A cam on a 12 mm shaft holds a grain hopper's door shut, then lets it fall open once a turn. With the shaft's axis as datum, the door's tail lies 28 mm away when shut and must be free to come within 10 mm when open. The shaft turns at 6 rpm; the door should stand wide open for at least 2 s, and stay shut over at least 120 degrees on the opposite side. A 3 mm cross hole in the shaft points to the middle of the open period. The steel tail is a straight edge square to the shaft, and reaches at least 35 mm past the shaft's axis on both sides. It is met 6 mm outwards along the shaft from that hole when shut, and up to 11 mm outwards as it swings open; there is room for 6 mm inwards and 14 mm outwards. The tail can push back with 160 N. No grease, since grain passes below. Two per machine, 4,000 a year.

Acetal slides on steel without grease, and 4,000 a year justify an injection mould for the profile. The high arc has a 28 mm radius and spans about 129 degrees. The low arc has a 10 mm radius over 80 degrees, which at 36 degrees a second is 2.2 s. Straight flanks join them, with 4 mm rounds where they meet the high arc, so no sharp corner rides on the tail.

The disc is 8 mm wide and lies 4 to 12 mm outwards of the cross hole, so its rim covers the tail's line of contact. It is hollowed to a 2.5 mm web and rim, since a solid disc would sink and lose its radius. The hub is 18 mm across and 16 mm long, with room beside the disc for a 3 mm pin through hub and shaft. The mould cores the bore at 11.4 to 11.8 mm, since a solid hub would sink too; the program draws only the finished bore. Bore and pin hole are drilled after moulding, to 12.1 and 3 mm.

The model, in OpenSCAD:

```openscad
/*
Door cam.

The z axis is the shaft's, and runs inwards from the disc's outer face at z = 0.
The cross hole lies at z = 12; +y points to the middle of the low arc.
*/

$fn = 96;

THIN = 2.5;
DRAFT = 1;
SIDE_DRAFT = 0.6;
CAM_R = 28;
CAM_LOW = 10;
CAM_W = 8;
HUB_D = 18;
HUB_L = 16;
CAM_DWELL = 80;
CAM_BORE = 12.1;
CROSS_PIN = 3;
CROSS_AT = 12;
CORNER_R = 4;

eps = 0.01;

function arc(centre, r, from, to, first = 0, last = $fn / 2) = [
    for (i = [first : last])
        let (a = from + (to - from) * i / ($fn / 2))
        centre + r * [cos(a), sin(a)]
];

// Two flats between the low arc and the high arc, with rounded corners.
module cam_outline(inset = 0) {
    low = CAM_LOW - inset;
    high = CAM_R - inset;
    corner = CORNER_R - inset;
    angle = 90 - CAM_DWELL / 2;
    flat = sqrt(pow(CAM_R - CORNER_R, 2) - pow(CAM_LOW - CORNER_R, 2));
    corner_angle = angle - atan2(flat, CAM_LOW - CORNER_R);
    x = (CAM_R - CORNER_R) * cos(corner_angle);
    y = (CAM_R - CORNER_R) * sin(corner_angle);

    polygon(concat(
        arc([x, y], corner, corner_angle, angle),
        arc([0, 0], low, angle, 180 - angle),
        arc([-x, y], corner, 180 - angle, 180 - corner_angle),
        // the corners already hold the ends of the high arc
        arc([0, 0], high, 180 - corner_angle, 360 + corner_angle,
            1, $fn / 2 - 1)
    ));
}

// A positive taper narrows the cam upwards.
module cam_prism(h, taper, inset = 0) {
    hull() {
        linear_extrude(eps)
            cam_outline(inset);
        translate([0, 0, h - eps])
            linear_extrude(eps)
                cam_outline(inset + h * tan(taper));
    }
}

// Its high arc holds a door shut; its low arc lets the door stand open.
module door_cam_blank() {
    difference() {
        cam_prism(CAM_W, SIDE_DRAFT);
        translate([0, 0, THIN])
            cam_prism(CAM_W, -DRAFT, THIN);
    }
    // hub
    cylinder(h = HUB_L, r1 = HUB_D / 2, r2 = HUB_D / 2 - HUB_L * tan(SIDE_DRAFT));
}

module bore() {
    translate([0, 0, -eps])
        cylinder(h = HUB_L + 2 * eps, d = CAM_BORE);
}

module cross_pin() {
    translate([0, 0, CROSS_AT])
        rotate([90, 0, 0])
            cylinder(h = HUB_D, d = CROSS_PIN, center = true);
}

difference() {
    door_cam_blank();
    bore();
    cross_pin();
}
```
